- Carries a front caster of a picking robot, and the frame post beside it, above the floor plate.
- Datum: the swivel axis, with z = 0 on the caster's top face and x outward.
- Caster: M12 stem, 25 mm long. Its wheels sweep a 50 mm radius below.
- Floor plate: top face at z = -50. It ends at x = -60 and has M6 threads at x = -87, y = ±24.
- Post: 20 mm square, centred at x = 47, y = -15 on the right and y = +15 on the left. It has an M5 thread in its end and a 3 mm dowel 6.5 mm inboard, and carries load up to an upper plate.
- Shell: inner walls at x = 58.5 and y = ±58.5, joined by a 48.5 mm radius about (10, ±10).
- Worst load: 450 N up at the wheels, which stand 16 mm off the swivel axis.
- One design for both sides, 100 a year, indoors.

The caster's head sits 50 mm above the floor plate, so the seat is a Z: foot, web and shelf. I laser cut it from 4 mm S235 and bend it twice, then powder coat it with the 3.1 mm dowel holes plugged, as the coat would shut out the 3 mm dowel.

The web's outer face is at x = -62, which leaves 12 mm to the swinging wheels. The shelf bridges from the web to the post, so the 450 N bends it as a beam: 450 x 64 x 47 / 111 = 12.2 Nm at the stem hole. The wheels' 16 mm offset adds up to 450 x 16 x 64 / 111 = 4.2 Nm. A 72 mm width less the 13 mm hole gives 157 mm³, and so 104 MPa, under half of the steel's 235 MPa yield strength.

The shelf ends at x = 57, flush with the post. Its outer corners have a 24 mm radius, which clears the shell's rolled corner by 1.4 mm. Post and dowel holes are cut at both y = 15 and y = -15, so one piece turned round serves either side.

The part in OpenSCAD (millimetres):

```openscad
// Caster seat. A Z that lifts a front caster's head above the floor plate; the origin is on the swivel axis.

$fn = 96;
eps = 0.01;

CLEAR = [[3, 3.4], [4, 4.5], [5, 5.5], [6, 6.6], [8, 9], [12, 13]];  // clearance holes
BASE = 450;
SKIN_T = 1.5;
HALF = BASE / 2;
SKIRT_Z = 28.5;
FLOOR_T = 6;
FLOOR_Z = SKIRT_Z + SKIN_T;
FLOOR_TOP = FLOOR_Z + FLOOR_T;
CASTER_XY = 165;
CASTER_H = 86;
CASTER_STEM = [12, 25];
SEAT_T = 4;
SEAT_W = 72;
SEAT_WEB = -66;
SEAT_FOOT = -100;
SEAT_TIP = 57;
SEAT_CORNER = 24;
SEAT_SCREWS = [[-87, -24], [-87, 24]];
POST = 20;
POST_Y = 150;
POST_X = HALF - 2 * SKIN_T - POST / 2;
POST_DOWEL = [3, 10];
POST_DOWEL_X = -6.5;

SEAT_POSTS = [for (s = [-1, 1]) [POST_X - CASTER_XY, s * (CASTER_XY - POST_Y)]];  // one for each hand

foot_z = FLOOR_TOP - CASTER_H;

function arc(c, r, from, to, n = $fn / 4) =
    [for (i = [0 : n]) let (a = from + (to - from) * i / n) c + r * [cos(a), sin(a)]];

function moved(spots, by) = [for (p = spots) p + by];

// Section of the sheet, with inside bend radius r.
module section(t, r) {
    low = [SEAT_WEB - r, foot_z + t + r];
    high = [SEAT_WEB + t + r, -r];
    polygon(concat(
        [[SEAT_FOOT, foot_z]],
        arc(low, r + t, -90, 0),
        arc(high, r, 180, 90),
        [[SEAT_TIP, 0], [SEAT_TIP, t]],
        arc(high, r + t, 90, 180),
        arc(low, r, 0, -90),
        [[SEAT_FOOT, foot_z + t]]
    ));
}

// Outline from above, with the tip's corners rounded.
module plan() {
    hull() {
        translate([SEAT_FOOT, -SEAT_W / 2])
            square([SEAT_TIP - SEAT_CORNER - SEAT_FOOT, SEAT_W]);
        for (s = [-1, 1])
            translate([SEAT_TIP - SEAT_CORNER, s * (SEAT_W / 2 - SEAT_CORNER)])
                circle(SEAT_CORNER);
    }
}

// Holes that go through the sheet whose top is at z.
module drill(z, spots, d) {
    for (p = spots)
        translate([p[0], p[1], z - SEAT_T - eps])
            cylinder(d = d, h = SEAT_T + 2 * eps);
}

difference() {
    intersection() {
        rotate([90, 0, 0])
            linear_extrude(SEAT_W, center = true)
                section(SEAT_T, SEAT_T);
        translate([0, 0, foot_z - 1])
            linear_extrude(SEAT_T - foot_z + 2)
                plan();
    }
    drill(SEAT_T, [[0, 0]], lookup(CASTER_STEM[0], CLEAR));
    drill(SEAT_T, SEAT_POSTS, lookup(5, CLEAR));
    drill(SEAT_T, moved(SEAT_POSTS, [POST_DOWEL_X, 0]), POST_DOWEL[0] + 0.1);
    drill(foot_z + SEAT_T, SEAT_SCREWS, lookup(6, CLEAR));
}
```
